A moving gantry ends its strokes on hydraulic buffers, and each buffer needs a holder. Measure back from the face of the buffer's button and up from the mounting surface.

- The buffer is threaded M20 x 1.5 from 18.7 back to 94, with two lock nuts, 6 thick and 24 across flats. Its axis is 34.8 up, and its stroke is 12.7.
- The surface is 38.1 wide, with M5 threads on its middle line at 56 and 78. On some places a guide rail ends at 25 on the same surface, and the surface itself ends at 95.
- At full stroke the carriage must not touch the front nut.

The worst hit is 21 J into one buffer, with the drive coasting. It happens rarely, in a damp bay. Each machine has six, so 180 a year.

An angle does this: an upright with a hole for the buffer, and a foot that runs back under the two screws. It is laser-cut and bent from 6.35 mm plate, 38.1 mm wide like its seat.

The upright's front face stands at 30 mm. That clears the rail's end by 5, and leaves the front nut 11 mm behind the carriage at full stroke. The 20.5 mm hole is drilled after bending.

If the buffer brakes evenly, 21 J over 12.7 mm is 1.65 kN. It acts 31.6 mm above the middle of the foot's thickness, which makes 52 N m. The weakest place is the foot at the first screw hole, with 32.6 mm of width left: 238 MPa. S235 would be at its yield there, so I choose S355. A real buffer brakes less evenly, so a hit at full speed must be tested. Zinc plating is enough in the damp.

CAD program (FreeCAD, mm):

```python
"""Buffer bracket."""

import math
import FreeCAD as App
import Part
from FreeCAD import Vector

X, Y, Z = Vector(1, 0, 0), Vector(0, 1, 0), Vector(0, 0, 1)
HEAVY = 6.35
THICK = 9.53
CLEAR = {3: 3.4, 4: 4.5, 5: 5.5, 6: 6.6, 8: 9, 10: 11, 12: 13.5, 14: 15.5}


def drills(places, way, d, depth, above=0):
    """Drill bodies, to be cut from a piece."""
    return [Part.makeCylinder(d / 2, depth + above, p - way * depth, way) for p in places]


def bores(places, way, d):
    """Holes through the sheet that lies under each place."""
    return drills(places, way, d, 14, 2)


def angle_section(x0, x1, height, t, radius, y):
    """The section of a sheet folded once to an L, with its outer corner at x0 on the ground."""
    outer = radius + t
    cx, cz = x0 + outer, outer  # centre of the bend
    c = math.sqrt(0.5)
    points = [
        Vector(x0, y, height),
        Vector(x0, y, cz),
        Vector(cx, y, 0),
        Vector(x1, y, 0),
        Vector(x1, y, t),
        Vector(cx, y, t),
        Vector(x0 + t, y, cz),
        Vector(x0 + t, y, height),
    ]
    outer_mid = Vector(cx - outer * c, y, cz - outer * c)
    inner_mid = Vector(cx - radius * c, y, cz - radius * c)
    edges = [
        Part.LineSegment(points[0], points[1]).toShape(),
        Part.Arc(points[1], outer_mid, points[2]).toShape(),
        Part.LineSegment(points[2], points[3]).toShape(),
        Part.LineSegment(points[3], points[4]).toShape(),
        Part.LineSegment(points[4], points[5]).toShape(),
        Part.Arc(points[5], inner_mid, points[6]).toShape(),
        Part.LineSegment(points[6], points[7]).toShape(),
        Part.LineSegment(points[7], points[0]).toShape(),
    ]
    return Part.Face(Part.Wire(edges))


RUNNER_H = 30
SEAT = (800, 38.1, 12)
BUFFER_D = 20
BUFFER_Z = RUNNER_H + THICK / 2
BRACKET_AT, BRACKET_SCREWS = 30, [Vector(x, 0, HEAVY) for x in (56, 78)]  # from a buffer's button

section = angle_section(BRACKET_AT, BRACKET_SCREWS[1].x + 10, BUFFER_Z + 20, HEAVY, 11, -SEAT[1] / 2)
bracket = section.extrude(Y * SEAT[1])
bracket = bracket.cut([
    *bores([Vector(BRACKET_AT, 0, BUFFER_Z)], -X, BUFFER_D + 0.5),
    *bores(BRACKET_SCREWS, Z, CLEAR[5]),
])

result = bracket
Part.show(result)
```
